Line and neutral enter a 32 A plug through two of these pins, 40,000 a year in all. Measured from the plug's moulded nylon floor, the pin must reach 43 mm forward at 6 mm diameter, as IEC 60309 asks, and slide into a sprung socket contact; on the other side the nylon surrounds it in a boss 8 mm high and 11 mm across, and behind that a stranded 4 mm² copper core must be joined to it, within 20 mm of the floor. It carries 32 A without a break at 45 °C, and may neither slide nor turn in the nylon when 100 N pulls along it.

Brass C260 can be cold headed and also crimped, and nickel plating keeps the sliding face clean. Heading from wire wastes far less metal than turning a pin this long. It leaves the barrel hard, though, with only a third of the wire's section, and a hard barrel cracks in the crimp; so the barrel alone is annealed by induction before plating.

The shank has 28 mm², so 32 A is only 1.1 A/mm². At the rear it narrows to a crimp barrel, 4.6 mm outside and 3 mm inside, 9 mm long, for the 4 mm² core. The barrel still has 9.5 mm², or 3.4 A/mm², and it starts 1 mm beyond the boss, so the crimping tool reaches all of it.

A hexagon collar, 7 mm across flats and 3 mm long, sits inside the boss. Its flats stop the pin from turning, and its shoulder gives 14 mm² of bearing, so 100 N presses the nylon with 7 MPa. The tip is rounded by 1.5 mm to enter the socket.

CAD program (FreeCAD, mm):

```python
"""Live pin."""

import math

import FreeCAD as App
import Part
from FreeCAD import Vector

LIVE_PIN = (6, 43)
PIN_TIP = 1.5
PIN_TOP = 18
PIN_COLLAR, PIN_HEX = (2.5, 5.5), 1  # a hexagon, so much wider than the pin, locks it in the nylon boss
CRIMP_D, CRIMP_BORE, CRIMP_LENGTH = 4.6, 3, 9  # a barrel for 4 mm2


def pin_profile(diameter, length):
    """Half a pin's section without its collar: tip, shank and crimp barrel."""
    r, barrel, bore, shoulder = diameter / 2, CRIMP_D / 2, CRIMP_BORE / 2, PIN_TOP - CRIMP_LENGTH
    start, end = Vector(r - PIN_TIP, 0, -length), Vector(r, 0, PIN_TIP - length)
    s = PIN_TIP * math.sqrt(0.5)
    middle = Vector(r - PIN_TIP + s, 0, PIN_TIP - length - s)
    tip = Part.Arc(start, middle, end).toShape()
    points = [(r, shoulder), (barrel, shoulder), (barrel, PIN_TOP), (bore, PIN_TOP), (bore, shoulder), (0, shoulder), (0, -length)]
    outline = Part.makePolygon([end] + [Vector(x, 0, z) for x, z in points] + [start])
    return Part.Face(Part.Wire([tip] + outline.Edges))


def make_pin(diameter, length):
    low, high = PIN_COLLAR
    pin = pin_profile(diameter, length).revolve(Vector(0, 0, 0), Vector(0, 0, 1), 360)
    radius = (diameter + PIN_HEX) / 2 / math.cos(math.pi / 6)
    corners = [Vector(radius * math.cos(i * math.pi / 3), radius * math.sin(i * math.pi / 3), low) for i in range(6)]
    collar = Part.Face(Part.makePolygon(corners + corners[:1])).extrude(Vector(0, 0, high - low))
    return pin.fuse(collar)


result = make_pin(*LIVE_PIN)
Part.show(result)
```
